The elbow pin of a robot's arm passes through two square tubes. Their walls are too thin to hold it, so a plate on each side of each tube has to. One design should serve all four places.

Datum: the pin's axis; x forward along the tube, z up, in mm.

- Pin: 20 diameter, does not turn in the plate.
- Main tube: steel, 25 square, centred on z = 0, ending at x = 22.
- A second 25 square tube lies directly below it, from x = -20 to 26.
- One of the four also holds a cable connector by an M8 bolt at (-38, -45), with its nut on the tube side.
- Load: 8 kN at the pin for each tube, mainly forward. Assume that one plate may take it all.
- Rain and knocks.
- Yearly need: 100.

If one plate takes the whole 8 kN, a 20 mm pin in 5 mm of S355 presses with 80 MPa. That is safe for a pin that doesn't turn, so 5 mm it is. S355 also welds to the tubes.

The plate covers both tubes, from z = 22 down to about -60, and starts 60 mm behind the pin. Its edges stand past the tubes above and below, which gives ledges for fillet welds and ties the two tubes together round the pin. About 14 mm of steel remains ahead of the hole.

The 9 mm hole for the connector sits behind the lower tube and under the main one, where the nut has free space. All four plates have it, since one laser program costs less than two variants.

The laser cuts the pin holes at 19 mm, and they are reamed to 20 in line through the arm once it is welded, so welding can't leave the pin binding. A hole cut at its finished 20 mm would leave nothing to ream: one that welding has shifted would come out oval. At 19 mm, a hole that has shifted by up to 0.5 mm still comes out round.

The model, in FreeCAD:

```python
"""Elbow cheek, drawn flat: x is forward, y is the brief's z, and the pin's axis is at (650, 0)."""

import math
import FreeCAD as App
import Part
from FreeCAD import Vector

CLEAR = {3: 3.4, 4: 4.5, 5: 5.5, 6: 6.6, 8: 9, 10: 11, 12: 13}
BACK_LENGTH = 650
PIVOT_D = 20
REAMING = 1  # left in the pin's hole, which is reamed to PIVOT_D once the arm is welded
CHEEK_T = 5
JUNCTION_BOLT = (612, -45)


def rounded_path(corners, radii):
    """Lines from corner to corner, with an arc at each corner."""
    stops = []
    for k, (corner, radius) in enumerate(zip(corners, radii)):
        back = (corners[k - 1] - corner).normalize()
        on = (corners[(k + 1) % len(corners)] - corner).normalize()
        half = math.acos(back.dot(on)) / 2
        crown = corner + (back + on).normalize() * (radius / math.sin(half) - radius)
        stops.append([corner + back * (radius / math.tan(half)), crown, corner + on * (radius / math.tan(half))])
    edges = []
    for a, b in zip(stops, stops[1:] + stops[:1]):
        edges.append(Part.Arc(*a).toShape())
        edges.append(Part.LineSegment(a[-1], b[0]).toShape())
    return Part.Wire(edges)


def outline(*corners):
    """A face from its corners: (x, y, radius)."""
    return Part.Face(rounded_path([Vector(c[0], c[1], 0) for c in corners], [c[2] for c in corners]))


def drill(shape, diameter, start):
    """A hole right through."""
    return shape.cut(Part.makeCylinder(diameter / 2, CHEEK_T + 2, Vector(start[0], start[1], -1)))


cheek = outline((590, -60, 6), (682, -42, 4), (670, 20, 4), (594, 22, 4)).extrude(Vector(0, 0, CHEEK_T))
cheek = drill(cheek, PIVOT_D - REAMING, (BACK_LENGTH, 0))
cheek = drill(cheek, CLEAR[8], JUNCTION_BOLT)

result = cheek
Part.show(result)
```
